A serving robot's left and right wheel arms rock a few degrees about a common line under its floor. The part wanted is what they rock on. All distances are from the robot's centre plane, the same on both sides.

- Two fixed hangers, each 20 mm wide and bored 12 mm, centred at 108.3 mm, with a set screw from below.
- Outside each hanger, an arm's block with plastic bushes of 12.1 mm bore. Its flange faces lie at 118.5 and 151.5 mm.
- The blocks must slide on from the ends, and then be kept on with a few tenths of a millimetre of end play.
- The tyre's inner side is at 167.5 mm; stay 4 mm clear of it.
- Load: up to 240 N at the middle of each block, 135 mm out.
- Mopped floors below; no greasing in service. 100 a year.

One straight shaft through both hangers keeps the two arms on the same line, which two stubs would not do by themselves. It is 12 mm bar, 303.4 mm long, so each end stands 0.2 mm beyond the outer bush flange. A washer screwed against the end then keeps the arm on without pinching it.

For that washer each end has an M6 thread, 14 mm deep. Washer and low screw head add about 5 mm, so they end near 157 mm, well clear of the tyre.

The load acts 16.7 mm outside the hanger's face: 240 × 16.7 = 4.0 N m, or 24 MPa in a 12 mm section. Strength is no issue, so I choose 303 stainless for the wet floor and the dry plastic bushes, and because it turns and taps well. The ends are chamfered 0.5 mm to enter the bushes.

The model, in build123d:

```python
"""Pivot shaft. It lies along z with one end at z = 0, so the robot's centre plane is at z = 151.7."""

import math
from build123d import *

ARM_X = 140
ARM_W = 40
PIVOT_W = 30
PIVOT_PLAY = 0.2
SHAFT_D = 12
SHAFT_THREAD = 14
BUSH_FLANGE_T = 1.5
PIVOT_X = ARM_X - ARM_W / 2 + PIVOT_W / 2
SHAFT_L = 2 * (PIVOT_X + BUSH_FLANGE_T + PIVOT_PLAY) + PIVOT_W
PITCH = {2.5: 0.45, 3: 0.5, 4: 0.7, 5: 0.8, 6: 1, 8: 1.25}
UP = (Align.CENTER, Align.CENTER, Align.MIN)


def tan(degrees):
    return math.tan(math.radians(degrees))


def turned_section(*points):
    """Half the section of a round piece, as (radius, height) corners."""
    with BuildSketch(Plane.XZ) as section:
        with BuildLine():
            Polyline(*points, close=True)
        make_face()
    return section.sketch


def tapped_section(d, depth):
    """Half the section of a blind tapped hole below z = 0: the thread, and the drill's run on past it."""
    core, deep = (d - PITCH[d]) / 2, depth + 3 * PITCH[d]
    return turned_section((0, 0), (d / 2, 0), (d / 2, -depth), (core, -depth), (core, -deep), (0, -deep - core / tan(59)))


with BuildPart() as shaft:
    Cylinder(SHAFT_D / 2, SHAFT_L, align=UP)
    chamfer(shaft.edges().filter_by(GeomType.CIRCLE), 0.5)
    for end in (Plane.XY.offset(SHAFT_L), -Plane.XY):
        revolve(end * tapped_section(6, SHAFT_THREAD), Axis.Z, mode=Mode.SUBTRACT)

result = shaft.part
```
